An electric gripper's metal body needs a skin that people can touch and bump into. It bears no working load.

Datum is the round head's face on the finger side, z toward the finger tips, x along the jaws' travel. The body is 62 mm (x) by 40 mm with 6 mm corners, and runs from z = 0 to 79. The head has two M3 threads at (0, ±33.5).

A plastic cuff comes over the skin from the finger end. The underside of its roof lies at z = 2. The roof is 2.5 mm thick, with 3.4 mm holes over the threads and an opening of 78.2 x 56.2 mm with 20 mm corners. The skin must pass through that opening and be held by the same two screws.

Leave the body's last few millimetres free. We build 1,500 a year.

The cuff's opening sets the wide end and the body the narrow one. The shell tapers from 78 x 56 mm at the head to 67 x 45 mm at z = 74. With a 2 mm wall it ends 0.5 mm clear of the body all round, and leaves the body's last 5 mm free. That taper, 5.5 mm a side over 74 mm, is also about 4° of draft, and about 2° at the corners, so a plain core pulls out of the wide end.

It is moulded in PC-ABS, which stands knocks at this wall.

Two ears, 2 mm thick, reach out to the screws at y = ±33.5. They fill the space between head and cuff roof, so the cuff's screws clamp the shell too and it needs none of its own.

The corners are closed and all four sides run to z = 74, because people bump into corners first. Four tongues with open corners between them would leave the body's corners bare metal from z = 16 on, and narrow sides that ended at z = 62 would bare 12 mm more of the body there.

CAD program (build123d, mm):

```python
"""Gripper shell. The head's face, z = 0 in the brief, is at z = 34 here; the axes point the same way."""

import math
from typing import NamedTuple
from build123d import *

class Holes(NamedTuple):
    """Like holes in one face, whose z points out of the metal. kind: drill, tap or ream."""
    face: Plane
    spots: list
    d: float
    depth: float
    kind: str = "drill"
    counterbore: tuple = ()
    countersink: float = 0


def polar(r, degrees):
    return (r * math.cos(math.radians(degrees)), r * math.sin(math.radians(degrees)))


def above(z, frame=Plane.XY):
    return frame.offset(z)


PITCH = {2.5: 0.45, 3: 0.5, 4: 0.7, 5: 0.8, 6: 1, 8: 0.5, 10: 1.5}  # M8 is a fine thread
CLEAR = {2.5: 2.9, 3: 3.4, 4: 4.5, 5: 5.5, 6: 6.6, 8: 9, 10: 11}
SKIN = 2.5  # thickness of the cuff's roof
DECK_END = 34
SHELL_SCREWS = [(0, 33.5), (0, -33.5)]
CUFF_END = 38.5
SHELL_TOP, SHELL_FOOT, SHELL_END, SHELL_WALL = (78, 56, 20), (67, 45, 8.5), 108, 2


def outline(points, plane=Plane.XY):
    """A closed sketch; a point's third number rounds that corner."""
    with BuildSketch(plane) as sketch:
        with BuildLine():
            Polyline([p[:2] for p in points], close=True)
        make_face()
        for x, y, radius in (p for p in points if len(p) == 3):
            fillet(sketch.vertices().sort_by_distance((x, y, 0))[0], radius)
    return sketch.sketch


def turned(points, frame=Plane.XY):
    """The solid that a half section of (radius, z) sweeps about the frame's axis."""
    with BuildPart() as part:
        revolve(outline(points, Plane.XZ), Axis.Z)
    return part.solid().moved(frame.location)


def pilot_drill(holes):
    """Diameter and full depth of the drill that goes first."""
    if holes.kind == "tap":
        return holes.d - PITCH[holes.d], holes.depth + 2 * PITCH[holes.d]
    return (holes.d - 0.2, holes.depth + 1) if holes.kind == "ream" else (holes.d, holes.depth)


def drill(*sets):
    """Cuts sets of holes into the part being built."""
    for holes in sets:
        d, depth = pilot_drill(holes)
        r = holes.d / 2
        mouth = [(r, 0)]
        if holes.counterbore:
            wide, deep = holes.counterbore
            mouth = [(wide / 2, 0), (wide / 2, -deep), (r, -deep)]
        if holes.countersink:
            mouth = [(holes.countersink / 2, 0), (mouth[0][0], mouth[0][0] - holes.countersink / 2), *mouth[1:]]
        under = [(d / 2, -holes.depth), (d / 2, -depth)] if holes.kind != "drill" else []
        tool = turned([(0, 0), *mouth, (r, -holes.depth), *under, (0, -depth - d / 2 * math.tan(math.radians(20)))])
        add([tool.moved(holes.face.location * Pos(*spot) * Rot(0, 0, 17)) for spot in holes.spots], mode=Mode.SUBTRACT)


def racetrack(x0, r0, x1, r1, plane=Plane.XY):
    """Two circles on the x axis and their tangents."""
    lean = math.degrees(math.acos((r0 - r1) / (x1 - x0)))
    (a, b), (c, d) = polar(r0, lean), polar(r1, lean)
    with BuildSketch(plane) as sketch:
        with BuildLine():
            ThreePointArc((x0 + a, b), (x0 - r0, 0), (x0 + a, -b))
            Line((x0 + a, -b), (x1 + c, -d))
            ThreePointArc((x1 + c, -d), (x1 + r1, 0), (x1 + c, d))
            Line((x1 + c, d), (x0 + a, b))
        make_face()
    return sketch.sketch


def lofted(sketches, ruled=True):
    return Solid.make_loft([s.face().outer_wire() for s in sketches], ruled)


def rounded_box(size, plane):
    with BuildSketch(plane) as sketch:
        RectangleRounded(*size)
    return sketch.sketch


def shell_body(inset=0.0, past=0.0):
    """The gripper shell's tapered form."""
    size = lambda z: [a + (b - a) * (z - DECK_END) / (SHELL_END - DECK_END) - inset * k for a, b, k in zip(SHELL_TOP, SHELL_FOOT, (2, 2, 1))]
    return lofted([rounded_box(size(z), above(z)) for z in (DECK_END - past, SHELL_END + past)])


def shell_ears():
    ear = lofted([racetrack(27, 5, SHELL_SCREWS[0][1], 4.5, above(DECK_END)), racetrack(27, 4.9, SHELL_SCREWS[0][1], 4.4, above(CUFF_END - SKIN))])
    return [ear.moved(Rot(0, 0, a)) for a in (90, -90)]


def shell_outside():
    with BuildPart() as part:
        add(shell_body())
        add(shell_ears())
        drill(Holes(above(CUFF_END - SKIN), SHELL_SCREWS, CLEAR[3], 3))
    return part.solid()


with BuildPart() as part:
    add(shell_outside())
    add(shell_body(SHELL_WALL, 1), mode=Mode.SUBTRACT)

result = part.part
```
